- Joins an orthosis's thumb ring to the end of its lever rod, and lets a therapist set the ring's angle.
- Datum: the face where the rod enters; z runs along the rod's axis.
- Rod: 4 mm, ends at z 4.3. A 1.5 mm pin crosses it at z 2.3; one end reaches 3.8 mm from the axis, into a keyway in the thumb ring, and stops the ring's turn both ways.
- Thumb ring: turns on this part in a 6.0 mm bore from z 0.9 to 8.
- A metal hub in the ring meets this part's end at z 7.3. An M2 × 6 countersunk screw, its head flush at z 10.8, draws them together.
- Settings: four, in steps of 15°, freed by backing the screw out 0.5 mm.
- Twist to hold: 140 N mm in use, 280 N mm at stall.
- Sweat; 100 a year.

Holding 280 N mm by friction alone on so small a face would need about 750 N from the M2 screw. Face teeth hold it by shape: at a mean radius of 2.5 mm they carry 112 N, and their 60 degree flanks push apart with only 112 × tan 30° = 65 N.

Twenty-four teeth give the 15 degree steps. Their crests stand 0.2 mm over the middle height, so with the mating crests 0.4 mm must clear, and the 0.5 mm of slack does it.

Stainless 303 turns and taps well. It resists sweat less than 304 does, so that is to be tested. The 5.95 mm journal runs in the ring's 6.0 mm bore. A 4.1 mm bore leaves room for adhesive round the rod and 0.9 mm of wall. The pin hole lies in line with a tooth's crest, which fixes the teeth to the rod. The M2 thread starts below a 0.3 mm relief and grips the screw over 2.2 mm. A 7.6 mm flange covers the lower end of the ring's bore.

CAD program (CadQuery, mm):

```python
"""Ring sleeve. Journal, bonded and pinned on the rod's end. The ring's hub is screwed into its face teeth, so no nylon lies in the clamp."""

import math
import cadquery as cq

LEAD_IN = 0.3
M2_D = 2
SLEEVE_FLANGE_D = 7.6
SLEEVE_FLANGE_T = 0.7
SLEEVE_D, SLEEVE_L, SLEEVE_BORE, SLEEVE_DEPTH, RING_SEAT = 5.95, 7.3, 4.1, 4.3, 6  # SLEEVE_L: to the middle of its teeth
TEETH, TOOTH_ANGLE, CREST, TEETH_BORE, TEETH_RELIEF = 24, 60, 0.2, 4, 0.3  # face teeth of sleeve and hub, 15 degrees apart
CROSS_PIN_D = 1.5
CROSS_PIN_AT = 2.3
SWIVEL = (-48, 3)  # the ring's turn between its stops on the cross pin, in degrees; it holds four settings, from 0 to -45

ROOT_SLOPE = math.tan(math.pi / (2 * TEETH)) / math.tan(math.radians(TOOTH_ANGLE / 2))  # the teeth's roots run to one point on the axis


def tooth_gap():
    """One groove between two face teeth, along x; z = 0 is the middle of their height."""
    profiles = []
    for r in (TEETH_BORE / 2 - 0.5, RING_SEAT / 2 + 0.5):
        depth = r * ROOT_SLOPE
        half = (depth + 2 * CREST) * math.tan(math.radians(TOOTH_ANGLE / 2))
        points = [(r, 0, -depth), (r, half, 2 * CREST), (r, -half, 2 * CREST)]
        profiles.append(cq.Wire.makePolygon([cq.Vector(*pt) for pt in points], close=True))
    return cq.Solid.makeLoft(profiles, True)


cross_pin = (
    cq.Workplane("XZ", origin=(0, 0, CROSS_PIN_AT))
    .circle(CROSS_PIN_D / 2)
    .extrude(SLEEVE_D, both=True)
    .rotate((0, 0, 0), (0, 0, 1), sum(SWIVEL) / 2)  # in the middle of the ring's setting
)
relief = cq.Workplane("XY", origin=(0, 0, SLEEVE_L - TEETH_RELIEF)).circle(TEETH_BORE / 2).extrude(1)
gap = tooth_gap()
gaps = (
    cq.Workplane("XY", origin=(0, 0, SLEEVE_L))
    .polarArray(0, 0, 360, TEETH)
    .eachpoint(lambda loc: gap.moved(loc))
)

result = (
    cq.Workplane("XY")
    .circle(SLEEVE_D / 2)
    .extrude(SLEEVE_L + CREST)
    .faces(">Z")
    .edges()
    .chamfer(CREST)
    .union(cq.Workplane("XY").circle(SLEEVE_FLANGE_D / 2).extrude(SLEEVE_FLANGE_T))
    .faces("<Z")
    .workplane(origin=(0, 0, 0))
    .hole(M2_D)
    .faces("<Z")
    .workplane(origin=(0, 0, 0))
    .cskHole(SLEEVE_BORE, SLEEVE_BORE + 2 * LEAD_IN, 90, depth=SLEEVE_DEPTH)
    .cut(cross_pin)
    .cut(relief)
    .cut(gaps)
)
```
